Cables in our serving robot have to cross an open gap between its base and its deck, in full view and under possible spills. Give them a sleeve.

Heights count from the top of the base shell. There the sleeve stands in a round socket of 32.1 mm bore and 3 mm depth, in white ABS; the socket's floor lies at height 0, and its rim rises above the shell. Above, it passes through a 34 mm hole in a steel deck plate that lies from 65 to 69.8 mm up. When the deck is lowered on, the sleeve has to find that hole, and its end must not leave cables on the plate's edge. Up to five leads of 3 to 4.5 mm go through, threaded one by one with their plugs on; the largest plug is 16 × 13 mm. No load but the cables' own pull. Two a robot, 2,000 a year.

What matters is bore. The largest plug measures 20.6 mm across its corners and may go in last, beside four leads. White PVC conduit of 32 mm with a 1.5 mm wall leaves a 29 mm bore, so 8 mm stays free beside the plug.

Standard conduit only has to be sawn to length and deburred, so that its ends neither chafe the cables nor catch a plug. It needs no coating, sheds water, and matches the shell it is bonded to. The 32 mm outside leaves 0.05 mm all round in the socket for adhesive, and 1 mm all round in the deck plate's hole.

The length is 72.8 mm. That puts the upper end 3 mm above the deck plate, so the cables bend over plastic and not over a laser-cut steel edge. The ends are cut square, because the lower one stands on the socket's floor and sets the sleeve upright.

CAD program (build123d, mm):

```python
"""Conduit. It stands on z = 0, the socket's floor; BASE_TOP and DECK_PLATE_Z are heights above the ground under the robot."""

from build123d import *

PLATE_5 = 4.76
BASE_TOP = 178
CONDUIT_D, CONDUIT_WALL = 32, 1.5  # each lead passes with its plug on
DECK_PLATE_Z = 243
DECK_PLATE_TOP = DECK_PLATE_Z + PLATE_5
UP = (Align.CENTER, Align.CENTER, Align.MIN)
outside = CONDUIT_D
bore = CONDUIT_D - 2 * CONDUIT_WALL
length = DECK_PLATE_TOP + 3 - BASE_TOP

with BuildPart() as sleeve:
    Cylinder(outside / 2, length, align=UP)
    Hole(bore / 2)

result = sleeve.part
```
